- Connects an enamelled cooking drum to its drive spindle. Its front is part of the cooking surface: no hole, screw or gap there.
- Datum: underside of the drum's floor, on the axis. The floor is 2 mm steel with a 78.2 mm hole. Below it lies a 6 mm backing plate with a 64.2 mm hole.
- Spindle flange: 64 mm across, its face 16 mm below the datum, with a 20 mm pilot bore 13 deep.
- An 8 mm dowel stands 6 mm out of that flange, 24 mm off the axis.
- An M8 bolt comes up through the spindle and ends 0.5 mm above the flange's face. It pulls with 14 kN.
- Bending 28 N·m, torque 30 N·m at peak, 250 °C at the drum.
- The drum must run true after welding and enamelling, which both distort it. 300 a year.

The hub is a solid plug, so everything that fastens it enters from below. It is turned from S235, which welds to the drum and takes the same enamel. A 78 mm face fills the floor's hole. It stands 1 mm proud with a chamfered edge, so the seam weld can be ground flush and enamelled over.

Below, a 64 mm body passes the backing plate and rests on the spindle's flange. A pilot of 19.96 mm, 12 long, centres it. The M8 thread runs up inside this pilot, where the bolt gets 12.5 mm of engagement. The drilled hole ends about 9 mm below the ground cooking surface.

Clamping at 14 kN gives about 48 N·m of friction at a coefficient of 0.15, more than the 30 needed. The dowel, in an 8.2 mm hole, backs it up.

Welding and enamelling would spoil finished fits. So seat and pilot are turned with stock and milled true to the drum's rim at the end; the holes follow.

CAD program (FreeCAD, mm):

```python
"""Drum hub. Its face is welded all round into the drum's floor, and no hole goes through it."""

import FreeCAD as App
import Part
from FreeCAD import Vector
from math import radians, tan

TAP_DRILL, POINT = {2: 1.6, 3: 2.5, 4: 3.3, 5: 4.2, 6: 5, 8: 6.8}, tan(radians(20)) / 2  # a drill's point is POINT x d long
HUB_D = 64
HUB_L = 16
HUB_PILOT = (20, 12)
HUB_PLAY = 0.04
HUB_TAP = (8, 15)
DOWEL_AT = (24, 0)
DOWEL_HOLE = (8.2, 7)
DRUM_T = 2
HUB_FACE_D, HUB_FACE_T = 78, 3  # the plain disc in the drum's floor
PILOT_END, PILOT_D = -HUB_L - HUB_PILOT[1], HUB_PILOT[0] - HUB_PLAY
HUB = [(0, PILOT_END), (PILOT_D, PILOT_END, 1), (PILOT_D, -HUB_L), (HUB_D, -HUB_L, 0.5), (HUB_D, 0), (HUB_FACE_D, 0), (HUB_FACE_D, HUB_FACE_T, HUB_FACE_T - DRUM_T), (0, HUB_FACE_T)]


def chamfered(profile):
    """A turned profile as plain (diameter, z) corners."""
    spots, corners = [Vector(p[0] / 2, p[1], 0) for p in profile], []
    for k, (point, spot) in enumerate(zip(profile, spots)):
        cuts = [spot + (spots[(k + way) % len(spots)] - spot).normalize() * point[2] for way in (-1, 1)] if len(point) > 2 else [spot]
        corners += [(2 * cut.x, cut.y) for cut in cuts]
    return corners


def half_section(profile):
    points = [Vector(d / 2, 0, z) for d, z in chamfered(profile)]
    return Part.Face(Part.makePolygon(points + points[:1]))


def turned(profile):
    return half_section(profile).revolve(Vector(0, 0, 0), Vector(0, 0, 1), 360)


def core_depth(d, depth):
    """How deep the tap drill's point goes under a blind thread."""
    return depth + 4 * (d - TAP_DRILL[d]) + POINT * TAP_DRILL[d]


def tapped_hole(d, depth):
    """A blind thread that runs down from z = 0."""
    core, point = TAP_DRILL[d], core_depth(d, depth)
    return turned([(0, 0), (d, 0), (d, -depth), (core, -depth), (core, POINT * core - point), (0, -point)])


d, depth = DOWEL_HOLE
hub = turned(HUB)
tap = tapped_hole(*HUB_TAP).rotated(Vector(0, 0, 0), Vector(1, 0, 0), 180)
hub = hub.cut(tap.translated(Vector(0, 0, PILOT_END)))
dowel = turned([(0, 0), (d, 0), (d, depth), (0, depth + POINT * d)])
hub = hub.cut(dowel.translated(Vector(*DOWEL_AT, -HUB_L)))

result = hub
Part.show(result)
```
